This part passes the drive from a robot's output shaft to a moulded wheel and the belt pulley screwed to its side. Datum: the pulley's hub face; positive into the wheel.

- Shaft: hexagon, 12.6 mm across flats, up to 16.6 N m both ways.
- Bore through the pulley and on into the wheel: 28.5 mm across, with its floor 24.3 mm deep.
- The pulley's face has a recess 58.4 mm across round the hub face.
- Six no. 10 screws on a 47.625 mm circle hold pulley and wheel together from this side.
- A shaft bearing stands at -3.75 mm. Only its inner ring, 18.7 mm across, may be touched.
- Needed: 1,600 a year.

Plastic would wear on a hexagonal shaft, so the torque goes through metal first. The hub is turned from 6061 bar, broached to 12.7 mm across flats and drilled in a jig.

The hexagon runs the full 27.1 mm. With a lever of about 3 mm on each flat, 16.6 N m gives some 920 N a flat. On a strip 1 mm wide that is about 34 MPa, low for this alloy.

A 57.15 mm flange, 2.4 mm thick, lies in the pulley's recess under the six screw heads. Each screw passes on about 16.6 / (6 × 0.0238) = 116 N. The 28.3 mm spigot is 23.5 mm long, so it centres both pulley and wheel and stops 0.8 mm short of the floor.

On the other side a 19 mm nose, 1.2 mm high with a chamfered edge, faces the bearing with 0.15 mm to spare. It can meet only the inner ring.

The model, in FreeCAD:

```python
"""Hex hub. z = 0 is the end of its nose, and +z points into the wheel; the brief's datum, the pulley's hub face, lies at z = 3.6."""

import math
import FreeCAD as App
import Part
from FreeCAD import Vector

IN = 25.4
HOLE_10 = 5.1
BOLT_CIRCLE_R = 15 / 16 * IN
HUB_FLANGE_D = 2.25 * IN
HUB_PILOT = 28.3
HEX_HUB_NOSE, HEX_HUB_FLANGE, HEX_HUB_BOSS, HEX_HUB_NOSE_D = 1.2, 2.4, 23.5, 19
OUTPUT_HEX = IN / 2


def outline(*corners):
    """A face through corners (x, y, z)."""
    points = [Vector(*c) for c in corners]
    return Part.Face(Part.makePolygon(points + points[:1]))


def polar(r, degrees):
    return r * math.cos(math.radians(degrees)), r * math.sin(math.radians(degrees))


def hexagon(across_flats):
    return outline(*[(*polar(across_flats / math.sqrt(3), 60 * k), 0) for k in range(6)])


def solid_of(profile):
    """A turned piece, from its (r, z) profile closed along its axis."""
    corners = [(0, profile[0][1]), *profile, (0, profile[-1][1])]
    section = outline(*[(r, 0, z) for r, z in corners])
    return section.revolve(Vector(0, 0, 0), Vector(0, 0, 1), 360)


def hub_profile(nose_d, nose, flange, pilot_d, boss):
    """(r, z) of a flanged hub, from its nose to the end of its pilot."""
    rim, pilot, back, end = HUB_FLANGE_D / 2, pilot_d / 2, nose + flange, nose + flange + boss
    return [(nose_d / 2 - 0.3, 0), (nose_d / 2, 0.3), (nose_d / 2, nose), (rim - 0.3, nose), (rim, nose + 0.3), (rim, back - 0.3), (rim - 0.3, back), (pilot, back), (pilot, end - 0.8), (pilot - 0.8, end)]


HEX_HUB = hub_profile(HEX_HUB_NOSE_D, HEX_HUB_NOSE, HEX_HUB_FLANGE, HUB_PILOT, HEX_HUB_BOSS)


def make_hex_hub():
    length = HEX_HUB[-1][1]
    hub = solid_of(HEX_HUB)
    bore = hexagon(OUTPUT_HEX).extrude(Vector(0, 0, length))
    holes = [Part.makeCylinder(HOLE_10 / 2, length, Vector(*polar(BOLT_CIRCLE_R, 60 * k), 0)) for k in range(6)]
    return hub.cut([bore] + holes)


result = make_hex_hub()
Part.show(result)
```
